This part passes a screwdriver's push to a clamp spring inside a terminal and so frees a wire. Datum: axis of the push, level with the roof that retains the part; x towards the wire, z up, in mm.

- Channel: 4.2 (x, centred at 0.05) × 4.25 at its top, z 7.8, narrowing 0.6° a side to z 0.5. Both x walls bulge in by 0.25 at radius 2.5.
- Stop ledge: top at z 2.5, for x below −0.65. Stroke 3.1.
- Retaining roof: underside z 0, from x 2.25.
- Guide wall: x 3.55, below the roof. The wire passes behind it, through a slot 3.1 wide.
- Side wall: 2.1 from the axis.
- Spring leg: up to 2.7 wide, top at x 2.95, z −3.45, sloping 15°. Its loop, radius 1.8, is centred at x −1.25, z −1.1.
- Blade 0.6 × 3.5; push up to 40 N.
- Live parts nearby: V-0. 4,000,000 a year.

The push comes down on the axis, but the spring must be met 2.95 mm to one side, past its own loop. The stem is therefore cut away on the loop's side, and a rounded nose of 0.4 mm radius sits over the leg, about 0.2 mm clear at rest.

Two cheeks, 2.95 mm apart, straddle the 2.7 mm leg and run along the guide wall. A shoulder at z 0 catches the roof. Its outer corner is bevelled to lead the wire past.

The head is about 3.8 × 3.7 mm after draft, hollowed at both ends to match the channel, with at least 0.1 mm of play. Its underside at z 5.6 lands on the ledge after 3.1 mm; 40 N on about 4 mm² is 10 MPa. A tapered slot and a dish hold the blade.

PA6 V0 insulates and slides well. The mould opens along the stroke, so the faces under the head lean at least 4° where the halves shut.

CAD program (OpenSCAD, mm):

```openscad
// Push button. Origin: under the middle of the head, level with the shoulder that keeps the button captive.

$fn = 96;
eps = 0.01;

DRAFT = 0.6;
TOP = 36.8;
PIVOT_X = 12.4;
PIVOT_Z = 27.9;
SPRING_T = 0.27;
LOOP_R = 1.5;
KINK_R = 1.3;
LOOP_SLOPE = 62;
NECK = 2.7;
RAMP_SLOPE = 15;
LOOP_MID = LOOP_R + SPRING_T / 2;
KINK_MID = KINK_R + SPRING_T / 2;
KNEE_X = PIVOT_X + LOOP_MID * sin(LOOP_SLOPE) + NECK * cos(LOOP_SLOPE)
    + KINK_MID * (sin(LOOP_SLOPE) - sin(RAMP_SLOPE));
KNEE_Z = PIVOT_Z + LOOP_MID * cos(LOOP_SLOPE) - NECK * sin(LOOP_SLOPE)
    + KINK_MID * (cos(LOOP_SLOPE) - cos(RAMP_SLOPE));
BUTTON_X = 13.65;
HEAD_L = 3.9;
HEAD_W = 3.8;
HEAD_H = 2.2;
HEAD_PROUD = 0.2;
SHOULDER_Z = 29;
STEM_X = 14.5;
CHEEK_X = 17.05;
FORK_W = 4;  // the cheeks slide on the wire pocket's walls
FORK_GAP = 2.95;
BLADE_W = 0.7;  // takes a 0.6 x 3.5 blade
BLADE_DEPTH = 0.6;
DISH_D = 2.2;
FLUTE_R = 2.5;
FLUTE_DEPTH = 0.25;
NOSE_X = 16.6;  // at rest the leg bears on the bar, clear of the nose
NOSE_R = 0.4;
NOSE_GAP = 0.2;
NOSE_Z = KNEE_Z - (NOSE_X - KNEE_X) * tan(RAMP_SLOPE)
    + (NOSE_R + SPRING_T / 2) / cos(RAMP_SLOPE) + NOSE_GAP;
TIP_Z = 24.1;
STEM_H = TOP + HEAD_PROUD - SHOULDER_Z;
UNDER_HEAD = [[13.2, TOP - HEAD_H], [14.35, 31], [STEM_X, SHOULDER_Z]];  // leans 4 degrees or more: the mould parts here
BUTTON_RELIEF = concat(
    [[11, TOP - HEAD_H]], UNDER_HEAD,
    [[15.05, 27.1], [16.4, TIP_Z], [16.4, TIP_Z - eps], [11, TIP_Z - eps]]
);  // clears the spring's loop and neck
BEVEL_X = 16.4;  // the shoulder's bevel carries on the wire funnel
BEVEL_Z = 28.2;
TIP_LEAD = [[16.7, TIP_Z], [16.7, TIP_Z - eps], [CHEEK_X, TIP_Z - eps], [CHEEK_X, 24.7]];

// A block from x0 to x1, narrowing upwards by the mould's draft.
module upright(x0, x1, width, height) {
    length = x1 - x0;
    loss = 2 * height * tan(DRAFT);
    translate([(x0 + x1) / 2, 0, 0])
        linear_extrude(height = height, scale = [1 - loss / length, 1 - loss / width])
            square([length, width], center = true);
}

// A side view, extruded to both sides of the middle.
module side(width) {
    translate([-BUTTON_X, 0, -SHOULDER_Z])
        rotate([90, 0, 0])
            linear_extrude(height = width, center = true)
                children();
}

// The head and stem, with hollows in both ends.
module head() {
    loss = STEM_H * tan(DRAFT);
    difference() {
        hull()
            for (x = [-1, 1], y = [-1, 1])
                translate([x * (HEAD_L / 2 - FLUTE_DEPTH), y * (HEAD_W / 2 - FLUTE_DEPTH), 0])
                    cylinder(h = STEM_H, r1 = FLUTE_DEPTH, r2 = FLUTE_DEPTH - loss);
        for (x = [-1, 1])
            translate([x * (HEAD_L / 2 + FLUTE_R - FLUTE_DEPTH), 0, -eps])
                cylinder(h = STEM_H + 2 * eps, r1 = FLUTE_R, r2 = FLUTE_R + loss);
    }
}

module fork() {
    depth = SHOULDER_Z - TIP_Z;
    difference() {
        mirror([0, 0, 1])
            upright(-HEAD_L / 2, CHEEK_X - BUTTON_X, FORK_W, depth);
        translate([0, 0, -depth - eps])
            upright(-HEAD_L, HEAD_L, FORK_GAP, depth + 2 * eps);
    }
}

difference() {
    union() {
        fork();
        // Nose between the cheeks
        side(HEAD_W) {
            translate([NOSE_X, NOSE_Z])
                circle(NOSE_R);
            polygon([
                [STEM_X, SHOULDER_Z], [NOSE_X - NOSE_R, NOSE_Z],
                [NOSE_X + NOSE_R, NOSE_Z], [NOSE_X + NOSE_R, SHOULDER_Z]
            ]);
        }
        head();
    }
    side(2 * FORK_W) {
        polygon(BUTTON_RELIEF);
        polygon(TIP_LEAD);
        polygon([
            [BEVEL_X, SHOULDER_Z], [CHEEK_X, BEVEL_Z], [CHEEK_X + eps, BEVEL_Z],
            [CHEEK_X + eps, SHOULDER_Z + eps], [BEVEL_X, SHOULDER_Z + eps]
        ]);
    }
    // Slot and dish for the screwdriver
    translate([0, 0, STEM_H - BLADE_DEPTH]) {
        top = (BLADE_W + BLADE_DEPTH) / 2;
        bottom = top - BLADE_DEPTH / tan(60);
        rotate([90, 0, 0])
            linear_extrude(height = 2 * HEAD_W, center = true)
                polygon([
                    [-bottom, 0], [bottom, 0], [top, BLADE_DEPTH], [top, BLADE_DEPTH + eps],
                    [-top, BLADE_DEPTH + eps], [-top, BLADE_DEPTH]
                ]);
        cylinder(h = BLADE_DEPTH + eps, r1 = (DISH_D - BLADE_DEPTH) / 2, r2 = (DISH_D + eps) / 2);
    }
}
```
